Each bottom roller of a rubber track machine turns on a fixed shaft, on two of these bearings, one at each end.

Measured from the roller's middle, along the shaft:
- The roller's bore is 42 mm from 10 to 41 mm, where it opens into a wider seal recess. Inside 10 mm lies an oil chamber.
- The hardened shaft is 34.85 mm across.
- A fixed thrust face, 35.5 to 50 mm across, stands at 44.2 mm.
- A face seal with a 52 mm bore surrounds that place and needs oil.
- Load: up to 7.4 kN radially on each bearing from the machine's weight, and 14 kN sideways from the roller into the thrust face. The track puts the side load on the roller's rib, up to 60 mm from the shaft's axis, so it also tips the roller on its two bearings. The roller turns at up to 230 rpm.
- The bearing stays in the roller, and is never greased from outside.
- Needed: 3,600 a year.

The bearing has to carry load in two directions, so I make it a flanged bush. Phosphor bronze runs well on a hardened shaft in oil, and cored bar saves most of the boring.

The sleeve is 31 mm long and 42.05 mm across, a press fit in the roller. The bore is 35 mm before it is pressed in. The press fit closes it by about 0.04 mm, which leaves about 0.11 mm of play. Under the radial load alone it bears 7,400 / (35 × 33) = 6.4 MPa. The side load tips the roller, and the bearings' middles are 54 mm apart, so one of them takes up to 14 × 60 / 54 = 15.6 kN more. Together that makes 23,000 / (35 × 33) = 20 MPa at worst, which phosphor bronze stands for the short time of a turn.

The flange is 50 mm across, inside the seal's 52 mm, and 3 mm thick. It lies against the roller's shoulder, so side load goes through it in compression and doesn't push on the press fit. It bears about 17 MPa at 14 kN. The gap to the thrust face is 0.2 mm.

One groove, 3 mm wide and 1 mm deep, runs the length of the bore. Another crosses the flange's face. Together they lead oil from the chamber to the thrust face and the seal.

The part in build123d (millimetres):

```python
"""Roller bush."""

from build123d import *

LEAD_IN = 0.5
ROLLER_HALF = 50
ROLLER_BORE = 42
ROLLER_JOURNAL = 35
ROLLER_CHAMBER_HALF = 10
ROLLER_SEAL_DEPTH = 9
BUSH_FLANGE = 50
BUSH_FLANGE_T = 3
BUSH_GROOVE = (3, 1)
BUSH_PRESS = 0.05
ROLLER_SEAL_Z = ROLLER_HALF - ROLLER_SEAL_DEPTH


def chamfered(outline):
    """The (radius, z) corners of a turned outline, which is given as (diameter, z) or (diameter, z, chamfer)."""
    points, corners = [Vector(p[0] / 2, p[1]) for p in outline], []
    for k, (here, given) in enumerate(zip(points, outline)):
        if len(given) > 2:
            corners += [here + (other - here).normalized() * given[2] for other in (points[k - 1], points[(k + 1) % len(points)])]
        else:
            corners.append(here)
    return [(p.X, p.Y) for p in corners]


def half_section(outline):
    with BuildSketch(Plane.XZ) as section:
        with BuildLine():
            Polyline(*chamfered(outline), close=True)
        make_face()
    return section.sketch


def bush_outline(journal, bore, flange, start, seal_z):
    end = seal_z + BUSH_FLANGE_T
    return [(bore + BUSH_PRESS, start, LEAD_IN), (bore + BUSH_PRESS, seal_z), (flange, seal_z), (flange, end, LEAD_IN), (journal, end, LEAD_IN), (journal, start, LEAD_IN)]


ROLLER_BUSH = bush_outline(ROLLER_JOURNAL, ROLLER_BORE, BUSH_FLANGE, ROLLER_CHAMBER_HALF, ROLLER_SEAL_Z)
outline = ROLLER_BUSH
journal = ROLLER_JOURNAL

with BuildPart() as bush:
    revolve(half_section(outline), Axis.Z)
    with BuildSketch():
        Rectangle(journal / 2 + BUSH_GROOVE[1], BUSH_GROOVE[0], align=(Align.MIN, Align.CENTER))
    box = bush.part.bounding_box()
    extrude(amount=box.max.Z, mode=Mode.SUBTRACT)
    with BuildSketch(Plane.XY.offset(box.max.Z)):
        Rectangle(box.size.X + 1, BUSH_GROOVE[0])
    extrude(amount=-BUSH_GROOVE[1], mode=Mode.SUBTRACT)

result = bush.part
```
